This is the top of a teaching robot's box body, on which students mount their equipment. Origin at the body's centre, y to the rear, mm.

1. It rests on side flanges whose inner edges are at x = ±59; the body's sides are at ±70. The flanges have M3 threads at (±64, ±54.5). End covers begin at y = ±78.3.
2. It carries 10 N in the middle.
3. A servo, body 40 x 20, drops in at (0, -45), long side along y, screw holes 50 x 10 apart.
4. A controller is screwed on at (26.5, 1.5), (-24.3, 16.74) and (-24.3, 44.68), M3.
5. Two M3 studs pass through at (±26, 57.5).
6. Two wired plugs, up to 11.5 x 5.2, drop through near y = 50.
7. With it screwed down, three sockets below are reached by hand: 5 x 12 at (4, 19.5), 20 x 6 at (11, 30.5), 7 x 6 at (7, 38).
8. Accessories of unknown pattern use M3 screws.

The part has many openings, so I check what metal they leave. Along x = 0 the servo bay with its end slits, the window and two cross slots leave about 55 mm of the 156 mm length. In 1.5 mm sheet, 10 N over the 118 mm span gives 295 N mm / 20.7 mm³ = 14 MPa, far below the yield of aluminium 6061-T6. It is laser-cut flat and powder coated, so each extra hole needs no tool.

- The servo bay is 41.5 x 20.5 mm, which leaves play round the body after coating.
- One rounded triangular window covers all three sockets. The controller, an Arduino Uno of 68.6 x 53.4 mm, hides this window and most of the rear cross slot, so the plugs go in before it is screwed on, and it comes off to reach them again. It stands on 10 mm spacers, which leave room for the plugs' wires under it; flat on the deck it would crush them.
- The rear cross slot is 33 x 6 mm, and the 5.2 mm plug passes with 0.8 mm to spare before coating.
- Four long slots, 5 mm wide, let accessories slide to suit. An M3 head is only 5.6 mm wide and can tip into the slot, so each screw there needs a 9 mm washer between its head or nut and the deck. Scattered 3.3 mm holes take fixed M3 screws.
- Screws and studs get 3.4 mm holes.

Two further holes, 6.4 and 8.4 mm, lie near the rear edge.

CAD program (CadQuery, mm):

```python
"""Deck. Its underside lies on z = 0; x and y are measured from the body's centre."""

import cadquery as cq

BODY_W = 140
SHEET = 1.5  # thickness
PLATE_L = 156
PLATE_R = 1.5
SCREW_X = 64
PLATE_SCREW_Y = 54.5
M3_CLEAR, SPARE_HOLE, BUSH_PLAY = 3.4, 3.3, 0.4  # with room for the powder coat
SERVO_Y, SERVO_W, SERVO_L = -45, 20.5, 41.5  # bay for a standard 40 x 20 servo
SERVO_HOLE, SERVO_PITCH = 4.8, (10, 50)
SERVO_SLIT_W, SERVO_SLIT_L = 1.5, 56
SLOT_W, CROSS_SLOT_W = 5, 6
LONG_SLOTS = [(25, SERVO_Y, 52), (33.5, 24.5, 53)]  # x, y, length; one each side
CABLE_SLOT_Y = 50.5  # the two wired plugs pass through it
CROSS_SLOTS = [(-9, 36), (CABLE_SLOT_Y, 33)]  # y, length
WINDOW_X, WINDOW_REAR_Y, WINDOW_TIP_Y, WINDOW_R = 20.3, 35.3, 14.5, 6  # centres of the triangle's corners
UNO_AT, UNO_SPAN, UNO_OFFSET, UNO_PITCH = (26.5, 1.5), 50.8, 15.24, 27.94  # the three-hole pattern of an Arduino Uno
UNO_PAIR = [(UNO_AT[0] - UNO_SPAN, UNO_AT[1] + UNO_OFFSET + k * UNO_PITCH) for k in (0, 1)]
PAIRED_HOLES = [(55, 60), (55, -11), UNO_AT, (55, -56), (43, -56), (55, -68), (43, -68), (41.5, -73.5)]
CONTROLLER_HOLES = [(48, 54), (48, 5.5), (-42, 54), (-42, 5.5), (-48, 49), (-42, 0), *UNO_PAIR]
FRONT_POSTS = [(side * 26, 57.5) for side in (1, -1)]
SWITCH_AT, JACK_AT = (-19, 70), (16, 70)
SWITCH_THREAD = 6
JACK_THREAD = 8


def grid(pitch, centre=(0, 0)):
    """The four corners of a rectangle."""
    return [(centre[0] + i * pitch[0] / 2, centre[1] + j * pitch[1] / 2) for j in (-1, 1) for i in (1, -1)]


PLATE_SCREWS = grid((2 * SCREW_X, 2 * PLATE_SCREW_Y))

deck = (
    cq.Workplane("XY")
    .box(BODY_W, PLATE_L, SHEET, centered=(True, True, False))
    .edges("|Z")
    .fillet(PLATE_R)
    .faces(">Z")
    .workplane(origin=(0, 0, 0))
)

deck = (
    deck.pushPoints([(0, SERVO_Y)])
    .rect(SERVO_W, SERVO_L)
    .cutThruAll()
    .pushPoints([(0, SERVO_Y)])
    .slot2D(SERVO_SLIT_L, SERVO_SLIT_W, 90)
    .cutThruAll()
    .pushPoints(grid(SERVO_PITCH, (0, SERVO_Y)))
    .hole(SERVO_HOLE)
)

for x, y, length in LONG_SLOTS:
    deck = deck.pushPoints([(x, y), (-x, y)]).slot2D(length, SLOT_W, 90).cutThruAll()
for y, length in CROSS_SLOTS:
    deck = deck.pushPoints([(0, y)]).slot2D(length, CROSS_SLOT_W).cutThruAll()

deck = (
    deck.polyline([(0, WINDOW_TIP_Y), (WINDOW_X, WINDOW_REAR_Y), (-WINDOW_X, WINDOW_REAR_Y)])
    .close()
    .offset2D(WINDOW_R)
    .cutThruAll()
)

deck = (
    deck.pushPoints([(side * x, y) for x, y in PAIRED_HOLES for side in (1, -1)] + CONTROLLER_HOLES)
    .hole(SPARE_HOLE)
    .pushPoints(PLATE_SCREWS + FRONT_POSTS)
    .hole(M3_CLEAR)
)
for at, thread in ((SWITCH_AT, SWITCH_THREAD), (JACK_AT, JACK_THREAD)):
    deck = deck.pushPoints([at]).hole(thread + BUSH_PLAY)

result = deck
```
